The forearm of a welding robot joins a roll reducer to a wrist that tilts in a fork. Take x forward from the reducer's output face, y left and z up from its axis. That output is 100 mm across, with six M8 threads on a 64 circle; a cable tube with a 34 mm spigot and a 42 flange starts there. The reducer's old grease comes out of that face too, and needs an outlet with a plug. The tilt axis crosses at x = 383. On the left its reducer seats at y = 61, with a 74 spigot and twelve M3 on an 83 circle. On the right sits an 85 mm bearing, 10 wide, from y = −66.5 to −76.5. The wrist fills y = −64 to 58, but within 54 mm of the tilt axis it ends at 49 on the left. A 40 mm square motor, 96 long, drives the tilt by a belt at y = 77.5. It sits 295 mm behind the tilt axis and 68 above, 303 between centres, and hangs on a plate that seats at y = 66 with two M4 screws 70 apart. Four 4 mm leads come through the tube, two for this motor and two that go on to the wrist through the bearing on the right. An 18 mm torch cable hangs between tube and wrist. Wrist and tool load the root with 110 N m. 300 a year, without steel dies.

It is a tube at the root, a bridge with a motor in it, and an open fork. Welding that up would mean many jigs, so I sand-cast it in A356. One core forms the cable slot, the motor's chamber and the bearing holes.

The slot is 112 mm wide behind and 132 at the fork, which clears the wrist by 2 mm at its closest. It is open above and below, so the torch cable can sag and rise. Both flanks are milled flat, 154 apart, and pocketed for belt and leads, which leaves walls down to 5 mm. Separate covers close them, on nine M4 threads a side.

The root has a 100 mm pilot 5 deep, a seat for the tube, and six M8 screws put in from the slot. The worst one sees 2 × 110 / (6 × 0.032) = 1.1 kN. The tilt reducer's seat and the bearing's bore face outward, so both are machined from the flanks.

CAD program (CadQuery, mm):

```python
"""Forearm. J4 is the roll, J5 the tilt. y and z are as in the brief, but x = 262 here is the roll reducer's output face, and the tilt axis lies at x = 645."""

import math
import cadquery as cq

FOREARM = 645
STOCK = 2.5  # machining allowance on castings
PRINT = 25  # length of core prints
LEAD_IN = 0.6
N7 = 0.03
PITCH = {3: 0.5, 4: 0.7, 5: 0.8, 6: 1, 8: 1.25, 10: 1.5, 12: 1.75, 14: 2, 16: 2}
TAP_DRILL = {3: 2.5, 4: 3.3, 5: 4.2, 6: 5, 8: 6.8, 10: 8.5, 12: 10.2, 16: 14}
CLEAR = {3: 3.4, 4: 4.5, 5: 5.5, 6: 6.6, 8: 9, 10: 11, 14: 15.5, 16: 18}
DRILL_POINT, NOTCH = 140, 2  # NOTCH: width and depth of the index that a zero scale is read against


def circle_of(n, pcd, start=0, centre=(0, 0)):
    return [polar(pcd / 2, start + 360 * k / n, centre) for k in range(n)]


def polar(r, angle, centre=(0, 0)):
    return centre[0] + r * math.cos(math.radians(angle)), centre[1] + r * math.sin(math.radians(angle))


def moved(points, centre):
    return [(centre[0] + u, centre[1] + v) for u, v in points]


RV_10C = {"carrier": 100, "out": 34, "out_holes": circle_of(6, 64, 30)}
WAVE_20 = {"od": 90, "holes": circle_of(12, 83, 15), "spigot": 74}
WAYS = {"+X": (1, 0, 0), "-X": (-1, 0, 0), "+Y": (0, 1, 0), "-Y": (0, -1, 0), "+Z": (0, 0, 1), "-Z": (0, 0, -1)}


def spot(way, level, u=0, v=0):
    """The point at that level of the axis; u and v are the other two coordinates in the order x, y, z."""
    return cq.Vector(*{"X": (level, u, v), "Y": (u, level, v), "Z": (u, v, level)}[way[-1]])


def outline(plane, corners):
    """A closed wire on a workplane from its corners (u, v) or (u, v, radius)."""
    points, arcs = [cq.Vector(c[0], c[1], 0) for c in corners], []
    for k, c in enumerate(corners):
        p, r = points[k], c[2] if len(c) > 2 else 0
        if not r:
            arcs.append((p, None, p))
            continue
        a, b = (points[k - 1] - p).normalized(), (points[(k + 1) % len(points)] - p).normalized()
        half = a.getAngle(b) / 2
        run = r / math.tan(half)
        arcs.append((p + a * run, p + (a + b).normalized() * (r / math.sin(half) - r), p + b * run))
    last = arcs[-1][2]
    plane = plane.moveTo(last.x, last.y)
    for start, middle, end in arcs:
        if (start - last).Length > 1e-6:
            plane = plane.lineTo(start.x, start.y)
        if middle is not None:
            plane = plane.threePointArc((middle.x, middle.y), (end.x, end.y))
        last = end
    return plane.close()


def inset(corners, by):
    """The same outline, drawn anticlockwise, moved inward."""
    out = []
    for k, c in enumerate(corners):
        p, before, after = [cq.Vector(q[0], q[1], 0) for q in (c, corners[k - 1], corners[(k + 1) % len(corners)])]
        a, b = (p - before).normalized(), (after - p).normalized()
        p = p + cq.Vector(-a.y - b.y, a.x + b.x, 0) * (by / (1 + a.dot(b)))
        out.append((p.x, p.y, max(c[2] - math.copysign(1, a.cross(b).z) * by, 1)))
    return out


def oblong(u0, u1, v0, v1, r=0):
    return [(u0, v0, r), (u1, v0, r), (u1, v1, r), (u0, v1, r)]


def prism(corners, axis, start, end, draft=0):
    """The outline drawn along y or z from one level to another, narrowing by the draft."""
    if axis == "Y":
        return outline(cq.Workplane("XZ", origin=(0, start, 0)), corners).extrude(start - end, taper=draft)
    return outline(cq.Workplane("XY", origin=(0, 0, start)), corners).extrude(end - start, taper=draft)


def turned(profile, way="+Z", level=0, u=0, v=0):
    """A body of revolution from its half section (radius, height)."""
    across = spot(way, 0, 1, 0)
    plane = cq.Plane(spot(way, level, u, v), across, across.cross(cq.Vector(*WAYS[way])))
    return cq.Workplane(plane).polyline(profile).close().revolve(360, (0, 0, 0), (0, 1, 0))


def rod(d, axis, start, end, u=0, v=0, draft=0):
    """A cylinder, or a boss that narrows by the draft, from one level to another."""
    r, length = d / 2, abs(end - start)
    return turned([(0, 0), (r, 0), (r - length * math.tan(math.radians(draft)), length), (0, length)], "+-"[end < start] + axis, start, u, v)


def seat(way, level, d, depth, at=(0, 0), rise=0, fit=False):
    """A round face or bore; fit: a bore that locates its mate, with a lead-in."""
    r, top = d / 2, rise + 0.5
    mouth = [(r, -LEAD_IN), (r + LEAD_IN, 0), (r, 0)] if fit else []
    return turned([(0, -depth), (r, -depth), *mouth, (r, top), (0, top)], way, level, *at)


def bored(way, level, at, end, sink, rise):
    """Holes at several points; end: the half section of their lower part."""
    r, top = end[-1][0], rise + 0.5
    head = [(r, 0), (sink / 2, 0), (sink / 2, top)] if sink else [(r, top)]
    return cq.Compound.makeCompound([turned([*end, *head, (0, top)], way, level, *p).val() for p in at])


def through(way, level, at, d, depth, sink=0, rise=0):
    return bored(way, level, at, [(0, -depth - 0.5), (d / 2, -depth - 0.5)], sink, rise)


def tapped(way, level, at, m, depth, sink=0, rise=0):
    core, drilled = TAP_DRILL[m] / 2, depth + 2.5 * PITCH[m]
    point = core / math.tan(math.radians(DRILL_POINT / 2))
    return bored(way, level, at, [(0, -drilled - point), (core, -drilled), (core, -depth), (m / 2, -depth)], sink, rise)


ELBOW_FRONT = 255
J4_SEAT = 228
J4_FACE = J4_SEAT + RV_10C["out"]
J4_SCALE_WAY = -35  # from +y
BEARING_6813 = (65, 85, 10)


def pulley_distance(teeth, belt_teeth, pitch):
    r1, r2 = (z * pitch / (2 * math.pi) for z in teeth)
    distance = belt_teeth * pitch / 3
    for _ in range(20):
        a = math.asin((r1 - r2) / distance)
        distance = (belt_teeth * pitch - r1 * (math.pi + 2 * a) - r2 * (math.pi - 2 * a)) / (2 * math.cos(a))
    return distance


FORK_SIDE = 77
FORK_GAP = 66
ROOT_X, ROOT_INSIDE = ELBOW_FRONT + 2, J4_FACE + 18
FOREARM_SIDE = [(265, -24, 18), (308, -22, 40), (352, 10, 90), (470, -9, 500), (640, -60, 60), (703, -42, 46), (703, 48, 54), (380, 99, 500), (268, 98, 36)]
COVER_SCREWS = [(316, 89), (413, 85), (515, 70), (610, 55), (695, -4), (587, -36), (481, -4), (380, 13), (294, -14)]
ROOT_SECTIONS = [(ROOT_X - STOCK - 2, 75, -75, 75), (276, 74.5, -74, 75), (310, 73, -63, 76), (345, 71, -41, 76), (380, 68, -15, 76), (412, 62, 8, 76)]  # x, half width, bottom, top
J5_AXIS = (FOREARM, 0)
J5_SEAT = 61
J5_BOSS = 51
J5_PLATE_SEAT = 66
J5_TEETH, J5_BELT_TEETH, J5_BELT_PITCH, J5_MOTOR_WAY = 30, 232, 3, 167
J5_MOTOR = polar(pulley_distance((J5_TEETH, J5_TEETH), J5_BELT_TEETH, J5_BELT_PITCH), J5_MOTOR_WAY, J5_AXIS)
J5_WINDOW = oblong(J5_MOTOR[0] - 24, J5_MOTOR[0] + 24, 46, 90, 4)
J5_PLATE_SLOTS = [(35, -6), (-35, -6)]
J5_PLATE_SCREWS = moved(J5_PLATE_SLOTS, J5_MOTOR)
J4_TUBE = 32
J5_BOSS_D = 104
J4_SPIGOT, J4_FLANGE, J4_FLANGE_T = 34, 42, 4  # of the guard tube
J4_GREASE_GROOVE = 78  # it gathers the old grease from the carrier's crankshafts
J4_OUTLET = polar(J4_GREASE_GROOVE / 2, -60)
FOREARM_CUTS = {
    "left face": prism(oblong(260, 708, -66, 104), "Y", FORK_SIDE, FORK_SIDE + STOCK + 1.5),
    "J5 face": seat("+Y", FORK_SIDE, WAVE_20["od"] + 2, FORK_SIDE - J5_SEAT, J5_AXIS),
    "J5 pilot": seat("+Y", J5_SEAT, WAVE_20["spigot"] + 0.04, J5_SEAT - J5_BOSS + 1, J5_AXIS, fit=True),
    "J5 case screws": through("+Y", J5_SEAT, moved(WAVE_20["holes"], J5_AXIS), 3, J5_SEAT - J5_BOSS),
    "motor plate screws": tapped("+Y", J5_PLATE_SEAT, J5_PLATE_SCREWS, 4, 9, sink=20, rise=STOCK),
    "left cover screws": tapped("+Y", FORK_SIDE, COVER_SCREWS, 4, 7.5),
    "right face": prism(oblong(260, 708, -66, 104), "Y", -FORK_SIDE, -FORK_SIDE - STOCK - 1.5),
    "bearing seat": seat("-Y", -FORK_SIDE, BEARING_6813[1] - N7, FORK_SIDE - FORK_GAP + 1, J5_AXIS, fit=True),
    "right cover screws": tapped("-Y", -FORK_SIDE, COVER_SCREWS, 4, 7.5),
    "screw face": prism(oblong(ROOT_INSIDE, ROOT_INSIDE + 24, -45, 45, 10.5), "Z", 40, -80.5),
    "root face": seat("-X", ROOT_X, 160, 0, rise=6),
    "carrier pilot": seat("-X", ROOT_X, RV_10C["carrier"] + 0.04, J4_FACE - ROOT_X, fit=True),
    "tube recess": seat("-X", J4_FACE, J4_FLANGE + 1, J4_FLANGE_T),
    "tube seat": seat("-X", J4_FACE + J4_FLANGE_T, J4_SPIGOT, 21 - J4_FLANGE_T, fit=True),
    "grease groove": turned([(J4_GREASE_GROOVE / 2 + u, v) for u, v in [(-3, -2), (3, -2), (3, 0.5), (-3, 0.5)]], "-X", J4_FACE),
    "grease outlet": through("-X", J4_FACE + 2.5, [J4_OUTLET], 8, ROOT_INSIDE - J4_FACE - 2.5, sink=9, rise=2.5),
    "carrier screws": through("-X", J4_FACE, RV_10C["out_holes"], CLEAR[8], ROOT_INSIDE - J4_FACE),
    "J4 index": cq.Workplane("YZ", origin=(ROOT_X - 0.5, *polar((66 + 77) / 2, J4_SCALE_WAY)))
    .slot2D(77 - 66 + NOTCH, NOTCH, J4_SCALE_WAY)
    .extrude(NOTCH + 0.5),
}


def forearm_form():
    sections = [
        cq.Workplane("YZ", origin=(x, 0, (top + bottom) / 2)).ellipse(half, (top - bottom) / 2 - 0.01).val()
        for x, half, bottom, top in ROOT_SECTIONS
    ]
    root = cq.Workplane(obj=cq.Solid.makeLoft(sections)).cut(
        prism([(ROOT_X - STOCK + 0.2, -80), (ROOT_X - STOCK - 1.6, 0), (ROOT_X - STOCK + 0.2, 80), (240, 80), (240, -80)], "Z", -80, 80)
    )
    side = prism(inset(FOREARM_SIDE, -1.4), "Y", 0, -FORK_SIDE - STOCK, 1)

    # the rooms under the covers
    room = prism(inset(FOREARM_SIDE, 5), "Y", FORK_SIDE + STOCK, 62, 3).faces("<Y").edges().fillet(2)
    room = room.cut(prism([(480, 0), (720, 0), (720, 71), (535, 71), (480, 61)], "Z", -80, 120))
    for at in COVER_SCREWS:
        room = room.cut(rod(14, "Y", 60, FORK_SIDE + STOCK + 1, *at, 3))
    right = room.mirror("XZ").cut(rod(98, "Y", -60, -FORK_SIDE - STOCK - 1, *J5_AXIS, 3))
    left = room
    for at in J5_PLATE_SCREWS:
        left = left.cut(rod(15, "Y", 60, J5_PLATE_SEAT + STOCK, *at, 3))

    return root.union(side.mirror("XZ")).union(side).cut(left).cut(right)


def forearm_core():
    """The slot for the torch cable and the wrist, and the chamber of the J5 motor."""
    side = [(ROOT_INSIDE + STOCK, 46, 10), (330, 50, 100), (380, 56, 100), (486, 56, 60), (536, FORK_GAP, 60), (735, FORK_GAP)]
    plan = [*[(c[0], -c[1], *c[2:]) for c in side], *side[::-1]]
    return (
        prism(plan, "Z", -100, 125)
        .cut(prism([(260, 41), (412, 41, 24), (440, 135), (260, 135)], "Y", 70, -70))
        .cut(rod(J5_BOSS_D, "Y", FORK_GAP + 1, J5_BOSS, *J5_AXIS, 3))
        .union(rod(J4_TUBE - 2 * STOCK - 1, "X", ROOT_X - PRINT, ROOT_INSIDE + 5))
        .union(rod(68, "Y", 0, FORK_SIDE + PRINT, *J5_AXIS))
        .union(rod(80, "Y", 0, -FORK_SIDE - PRINT, *J5_AXIS))
        .union(prism(J5_WINDOW, "Y", FORK_SIDE + PRINT, -FORK_SIDE - PRINT))
        .union(prism([(276, 46, 4), (404, 46, 6), (414, 87, 6), (360, 91, 100), (276, 91, 24)], "Y", 52, -54))
        .union(prism(oblong(300, 340, -42, -22, 8), "Z", 30, 50))
    )


forearm = forearm_form().cut(forearm_core())
for cut in FOREARM_CUTS.values():
    forearm = forearm.cut(cut)

result = forearm
```
